- Job: limits the swing of a sprung drive arm on a ride-on vehicle, 9° down and 6° up.
- Datum: outer face of the chassis rail, a 40 × 40 × 2 mm square steel tube. The part is held in this rail.
- The arm is an 8 mm steel plate, its faces 84 and 92 mm out from the datum. A curved slot in it will be cut to suit the part.
- The arm's pivot lies 80 mm ahead of the part, at the same height; the wheel's axle is 170 mm behind the pivot.
- The tyre's inner side turns 100 mm out from the datum and passes across the end of the part.
- Load: 1,680 N up at the wheel, so 3.6 kN at the slot, with the spring's help ignored.
- Wet, gritty, outdoors. 400 a year.

The load sits far out on a cantilever: from the rail's face to the middle of the arm is 88 mm, so 3.6 kN bends the part with 317 N m. A 25 mm round bar has a section modulus of 1,534 mm³ and sees 207 MPa. In S355 that leaves a factor of 1.7; a 20 mm bar would reach about 400 MPa and bend.

The bar is 134 mm long. The first 40 mm fill the rail, so that it can be welded at both walls, and the rest crosses the gap and the arm and ends 2 mm beyond it. That keeps the whole plate on the bar and leaves 6 mm to the turning tyre.

A round pin meets the ends of a curved slot equally well at both limits, so it needs no machined features. It is sawn from bright bar, whose surface is good enough for a stop, and is powder-coated with the frame over all its exposed length, since bare steel would rust here. The slot is cut to clear the coat, and where its ends wear the coat through, the pin is touched up at service.

The part in build123d (millimetres):

```python
"""Stop pin. z = 0 is its end at the rail's inner face; z points out to the arm, and the brief's datum lies at z = 40."""

from build123d import *

LEG_X = 290
TUBE = 40
SWING_X, SWING_THICK = 394, 8
STOP_PIN_D = 25
BUSH = (24, 20, 32, 2)
UP = (0, 0, 1)
LEFT = (1, 0, 0)
REAR = (0, 1, 0)
ON_END = (Align.CENTER, Align.CENTER, Align.MIN)


def at(x, y, z, way=UP):
    """A place whose z axis points the given way."""
    return Plane((x, y, z), x_dir=REAR if way[0] else LEFT, z_dir=way).location


def circle(diameter, bore=0):
    return Face(Wire.make_circle(diameter / 2), [Wire.make_circle(bore / 2)] if bore else [])


def drill(diameter, seats, depth=10):
    """Holes in the piece being built, from each seat down its z axis."""
    with Locations(*(seat * Pos(0, 0, -depth) for seat in seats)):
        Cylinder(diameter / 2, depth + 4, align=ON_END, mode=Mode.SUBTRACT)


def length_of(section, length, *holes):
    """Tube or bar along z; each hole is (diameter, z, the way it is drilled from[, depth])."""
    with BuildPart() as piece:
        extrude(section, length, UP)
        for diameter, z, way, *depth in holes:
            drill(diameter, [at(40 * way[0], 40 * way[1], z, way)], *depth or [80])
    return piece.part


RAIL_INSIDE, RAIL_OUTSIDE = LEG_X - TUBE / 2, LEG_X + TUBE / 2
SLEEVE_X = (RAIL_OUTSIDE + BUSH[3], SWING_X + SWING_THICK)

result = length_of(circle(STOP_PIN_D), SLEEVE_X[1] + 2 - RAIL_INSIDE)
```
